A finger-operated bolt holds the left rear of a brush guard under a robot vacuum, close to wet floors and grit; 100,000 are needed a year. From the guard's underside and the robot's centre line, the finger reaches it through a window 10.9 mm long fore and aft, from 13 to 32 mm left, in a plate whose top is at 2.2 mm height and whose underside is bevelled there, to 0.5 to 0.7 mm height; centred 9.9 mm further forward, a channel 3.7 mm wide, roofed at 5.5 mm height as far as 43 mm left, and open toward the window from 13 to 32 mm left up to 4.1 mm height, leads out to a fixed lug whose top is at 3.7 mm and which starts 47.5 mm left. A coil spring of 2.4 mm inner diameter ends 8 mm left of centre and pushes outward with 1 to 2.4 N, the guard must click in when pressed up against the lug, and the bolt bears 5 N when the robot is set down hard.

It has to slide without grease beside wet dirt, so I mould it in acetal, which runs well dry and doesn't rust.

A thumb pad of 10.5 x 16 x 2.2 mm lies in the window, level with the guard's underside and so 0.5 to 0.7 mm proud of the bevel round it, with a ridge that stands out 1.2 mm more to push against. The window leaves it 3 mm of travel. An arm joins the pad to a bolt of 3.3 x 3 mm in the channel.

The bolt's tongue reaches 49.3 mm from the centre line, so it lies 1.8 mm over the lug; 3 mm of travel frees it with 1.2 mm to spare. Its upper corner is a 45 degree ramp, and the lug pushes the bolt aside as the guard goes up. At 5 N the bolt sees only about 6 MPa where it leaves the channel's roof.

A 2.3 mm peg centres the spring. The mould parts through that peg and is fed at its end, which rubs on nothing.

The model, in build123d:

```python
"""Left slider. A thumb pad in the guard's window, and the bolt that it draws back; the bolt's ramp lets the guard click in.
x runs forward, y left from the robot's centre line, z up from the floor; the guard's underside is at z = 5."""

from build123d import *

WALL = 2.2
DRAFT = 0.6
FRAME_Z = 5
SLIDER = (-67, -56.5, 16, 32)
BOLT = (-53.5, -50.2, 8, 47.3)
BOLT_Z = (7.3, 10.3)


def disc(at, d):
    return Face(Wire.make_circle(d / 2, Plane((*at, 0))))


def poly(*corners):
    """A face through corners (x, y) or (x, y, radius)."""
    if sum(a[0] * b[1] - b[0] * a[1] for a, b in zip(corners, corners[1:] + corners[:1])) < 0:
        corners = corners[::-1]
    face = Face(Wire.make_polygon([(c[0], c[1], 0) for c in corners]))
    for x, y, radius in (c for c in corners if len(c) == 3 and c[2]):
        face = face.fillet_2d(radius, [face.vertices().sort_by_distance((x, y, 0))[0]])
    return face


def rect(x0, x1, y0, y1, radius=0):
    return poly((x0, y0, radius), (x1, y0, radius), (x1, y1, radius), (x0, y1, radius))


def patch(at, length, width, radius=0):
    return rect(at[0] - length / 2, at[0] + length / 2, at[1] - width / 2, at[1] + width / 2, radius)


def listed(shapes):
    return [s for item in shapes for s in listed(item)] if isinstance(shapes, (list, tuple)) else [shapes]


def drawn(sketches, start, end, draft=DRAFT, along="z"):
    """Solids that have the sketches' outline at start and narrow toward end. Along x a sketch is (y, z), along y it is (x, z)."""
    plane, sign = {"z": (Plane.XY, 1), "x": (Plane.YZ, 1), "y": (Plane.XZ, -1)}[along]
    solids = []
    for face in [f for sketch in listed(sketches) for f in sketch.faces()]:
        solid = Solid.extrude(Pos(Z=sign * start) * face, (0, 0, sign * (end - start)))
        if draft:
            sides = [f for f in solid.faces() if abs(f.normal_at().Z) < 0.5]
            solid = solid.draft(sides, Plane((0, 0, sign * start), z_dir=(0, 0, sign * (end - start))), draft)
        solids.append(plane.location * solid)
    return solids


def pad(sketches, start, end, draft=DRAFT, along="z"):
    add(drawn(sketches, start, end, draft, along))


(back, front, inner, outer), (low, high), tip = SLIDER, BOLT_Z, BOLT[3]
middle = (low + high) / 2
with BuildPart() as part:
    pad(rect(*SLIDER, 0.8), FRAME_Z, FRAME_Z + WALL, 0)
    pad(patch(((back + front) / 2, inner + 5), 7.5, 2.6, 1), FRAME_Z, FRAME_Z - 1.2, 10)
    pad(rect(front - 2.2, front, inner + 1, outer - 1), FRAME_Z + 1, middle, 0)
    pad(rect(front - 2.2, BOLT[0], inner + 1, outer - 1), low, middle, 0)
    pad(rect(*BOLT), low, high, 0)
    pad(poly((tip - 1, middle), (tip + 2, middle), (tip + 2, middle + 0.6), (tip + 0.1, high + 1), (tip - 1, high + 1)), *BOLT[:2], 0, "x")
    pad(disc((sum(BOLT[:2]) / 2, middle), 2.3), BOLT[2], BOLT[2] - 2, 5, "y")

result = part.part
```
